Inside a robot vacuum's dock, dirt is sucked straight up from a port to a bag, and this part carries it between two fittings. Measuring upward from the seat in the lower fitting, that fitting has a 30 mm passage and a socket 34.1 mm in bore and 12 mm deep. The upper one is a soft elbow, pulled off by hand to clear blockages; its grip has a 33.4 mm bore from 109 to 119 mm, where it ends at a shoulder. On the way the part passes through a 42 mm hole. It sees up to 20 kPa of suction, with hair and grit in the air, and 200,000 are needed a year.

The passage is straight and the same all the way, so extruded ABS tube sawn to 119 mm does the job without a mould. The outside is 34 mm: 0.1 mm loose in the lower socket, which leaves room for adhesive, and 0.6 mm larger than the elbow's bore, so the soft elbow grips it and still comes off by hand.

The bore is 30 mm, level with the passage below. A smaller bore would put a ledge in the rising dirt, where hair catches. That leaves a 2 mm wall. At 20 kPa the hoop stress is only 0.02 × 16 / 2 = 0.16 MPa. Suction could also buckle the tube inward, but with a modulus of 2200 MPa and a Poisson's ratio of 0.35 that takes 2200 / (4 × 0.88) × (2 / 16)³ = 1.2 MPa, 60 times as much, so handling sets the wall, not suction. The ends are cut square and have no features, so the pipe can go in either way up.

The model, in CadQuery:

```python
"""Riser pipe. z is the height above the floor that the dock stands on; the seat in the lower fitting is at z = 103."""

import cadquery as cq

WALL = 2
PORT_Z = 73
INLET_Z = 250

RISER_D = 34

START = PORT_Z + 30
END = INLET_Z - 28

result = (
    cq.Workplane("XY", origin=(0, 0, START))
    .circle(RISER_D / 2)
    .circle(RISER_D / 2 - WALL)
    .extrude(END - START)
)
```
